The lower deck of a moving simulator platform is extended forward by boards on top of its front beam, and this is the outermost one on each side. The beam is 40 mm wide with a nut slot along the middle of its top; from a datum on its rear edge, at the middle of the board's 120 mm bay, the front must follow a line that passes 225 mm ahead and stands at 60 degrees to the beam, longer on the inboard side, in line with the next board. A fitter may lean on the tip with 300 N, and six a year must serve left and right.

One sawn piece can serve both sides if it works either way up. Slotted profile of 120 × 40 in 6063-T6 fills the bay and is symmetrical about its middle plane, so the left board is the right one turned over.

The front is a single mitre, which leaves one edge 121 mm long and the other 329. Two 9 mm holes go straight through, 20 mm from the rear end and 80 apart, over the beam's slot. With 300 N at the long tip, 289 mm ahead of the beam, the moment is 87 N m. The screws sit 20 mm behind the beam's front edge, so they share 87 / 0.02 = 4.3 kN, about 2.2 kN each, which M8 screws hold easily. Nothing needs tapping.

The model, in FreeCAD:

```python
"""Outer nose board. x runs forward from the beam's rear edge, y inboard from the middle of the bay; z = 0 is the middle of the board's thickness, 20 above the beam's top."""

import math
import FreeCAD as App
import Part
from FreeCAD import Vector

X = Vector(1, 0, 0)
Z = Vector(0, 0, 1)
SIDES = (-1, 1)
CLEAR = {3: 3.4, 4: 4.5, 5: 5.5, 6: 6.6, 8: 9, 10: 11, 16: 17.5}
GRID = 40
PROFILE_CORNER = 3
CORE = 6.8
SLOT = 8
SLOT_LIP = 3.5
SLOT_WIDE = 20
SLOT_DEEP = 12.5
PROFILE_WALL = 2
NOSE_BOARDS = ((440, 225), (320, 433))  # (x, length)
NOSE_MITRE = 60


def sin(a):
    return math.sin(math.radians(a))


def cos(a):
    return math.cos(math.radians(a))


def drilled(points, way, d, depth):
    """Holes that enter at the points and run along way."""
    return [Part.makeCylinder(d / 2, depth, p, way) for p in points]


def cells(n):
    return [GRID * (k - (n - 1) / 2) for k in range(n)]


def block(length, wide, high, y=0, z=0):
    """Box along x, centred on y and z."""
    return Part.makeBox(length, wide, high, Vector(0, y - wide / 2, z - high / 2))


def profile(wide, high, length):
    """Slotted profile of wide x high cells, across x."""
    half, under, floor = GRID / 2, GRID / 2 - SLOT_LIP, GRID / 2 - SLOT_DEEP
    shoulder = SLOT_WIDE / 2 + PROFILE_WALL
    slot = [(half + 1, SLOT / 2), (under, SLOT / 2), (under, SLOT_WIDE / 2), (shoulder, SLOT_WIDE / 2), (floor, floor - PROFILE_WALL)]
    void = [(half, half - PROFILE_WALL), (shoulder, half - PROFILE_WALL), *slot[3:]]

    bar = block(length, wide * GRID, high * GRID)
    bar = bar.makeFillet(PROFILE_CORNER, [e for e in bar.Edges if e.BoundBox.XLength > length / 2])

    cutters = []
    for y in cells(wide):
        for z in cells(high):
            cutters.append(Part.makeCylinder(CORE / 2, length, Vector(0, y, z), X))
            for turn in range(0, 360, 90):
                inner = abs(y + GRID * cos(turn)) < wide * half and abs(z + GRID * sin(turn)) < high * half
                side = void if inner else slot
                points = [Vector(0, u, v) for u, v in side + [(u, -v) for u, v in side[::-1]]]
                cutter = Part.Face(Part.makePolygon(points + points[:1])).extrude(X * length)
                cutter.rotate(Vector(0, 0, 0), X, turn)
                cutter.translate(Vector(0, y, z))
                cutters.append(cutter)

    chamber = half - PROFILE_WALL - shoulder
    for i in SIDES:
        for j in SIDES:
            y = i * (wide * GRID - 2 * PROFILE_WALL - chamber) / 2
            z = j * (high * GRID - 2 * PROFILE_WALL - chamber) / 2
            cutters.append(block(length, chamber, chamber, y, z))
    if wide > 1 and high > 1:
        cutters.append(block(length, 2 * SLOT_DEEP, 2 * SLOT_DEEP))
    return bar.cut(cutters).removeSplitter()


long = NOSE_BOARDS[0][1]

board = profile(3, 1, long + 4 * GRID)

# mitred front end
middle = Vector(long, 0, -GRID)
along = Vector(sin(NOSE_MITRE), cos(NOSE_MITRE), 0) * long
ahead = Vector(cos(NOSE_MITRE), -sin(NOSE_MITRE), 0) * long
corners = [middle - along, middle - along + ahead, middle + along + ahead, middle + along]
waste = Part.Face(Part.makePolygon(corners + corners[:1])).extrude(Z * (2 * GRID))
board = board.cut(waste)

board = board.cut(drilled([Vector(GRID / 2, s * GRID, GRID / 2) for s in SIDES], -Z, CLEAR[8], GRID))

result = board.removeSplitter()
Part.show(result)
```
